Design the foot of a welded mast that guides a robot's lifting column. All positions are from the column's axis, with y to the rear. Six M12 threads in the deck lie at x = ±130 and y = -90, -5 and 80. Two 9.5 mm side plates stand on the foot, inner faces at x = ±150, from y = -92 to 264. A 15.6 mm rail plate stands between them, its front face at y = 160.

Behind that plate a pulley, 65 mm across with its belt, turns at x = 0, y = 210, and a 37 mm one at x = 98, y = 219. Both must drop to the deck for a belt change. A tube bush ends at y = -114, and the rear cover begins at y = 268. The loaded arm can tip the mast with 800 N m in any direction. The yearly need is 150.

The foot has to spread the tipping moment over six screws, yet be absent under the belt drive. A laser-cut S235 plate gives that outline in one step and welds to the side plates.

The worst case is tipping forward about the front edge at y = -112. The screws then stand 22, 107 and 192 mm behind it, and each of the rear pair takes 800,000 × 192 / (2 × 48,800) = 1.6 kN. They sit 20 mm inside the side plates, so the plate between hardly bends. At 19 mm thick it is there for stiffness more than strength.

Behind the rail plate I cut away everything from x = -45 to 139.5. With its belt, the large pulley clears the left edge by 12 mm, and both pulleys can come straight down and out at the rear. A 20 mm strip remains under the right side plate, and the whole left side stays solid.

The part in OpenSCAD (millimetres):

```openscad
// Mast sole. It lies on z = 0; y runs to the rear from the deck's front edge, so the column's axis is at x = 0, y = COLUMN_Y.

$fn = 96;

SOLE_T = 19.05;
COLUMN_W = 215.9;
COLUMN_Y = 970;
CARRIAGE_T = 16;
CARRIAGE_Y = COLUMN_Y + COLUMN_W / 2;
BLOCK_H = 36;
MAST_W = 300;
MAST_T = 15.6;
CHEEK_T = 9.53;
MAST_Y = CARRIAGE_Y + CARRIAGE_T + BLOCK_H;
SOLE_Y0 = 858;
SOLE_Y1 = 1234;
MAST_BOLTS = [for (x = [-130, 130], y = [880, 965, 1050]) [x, y]];
BELT_WAY_W = 90;
CLEAR_12 = 13.5;
CHAMFER = 8;

MAST_BACK = MAST_Y + MAST_T;

w = MAST_W / 2 + CHEEK_T;
way = BELT_WAY_W / 2;
eps = 0.01;

module outline() {
    polygon([
        [-w, SOLE_Y0 + CHAMFER],
        [-w + CHAMFER, SOLE_Y0],
        [w - CHAMFER, SOLE_Y0],
        [w, SOLE_Y0 + CHAMFER],
        [w, SOLE_Y1],
        [w - 20, SOLE_Y1],
        [w - 20, MAST_BACK],
        [way, MAST_BACK],
        [way, MAST_Y],
        [-way, MAST_Y],
        [-way, SOLE_Y1],
        [-w, SOLE_Y1]
    ]);
}

module drill(places, d, depth) {
    for (p = places)
        translate([p[0], p[1], -eps])
            cylinder(d = d, h = depth + 2 * eps);
}

difference() {
    linear_extrude(SOLE_T) outline();
    drill(MAST_BOLTS, CLEAR_12, SOLE_T);
}
```
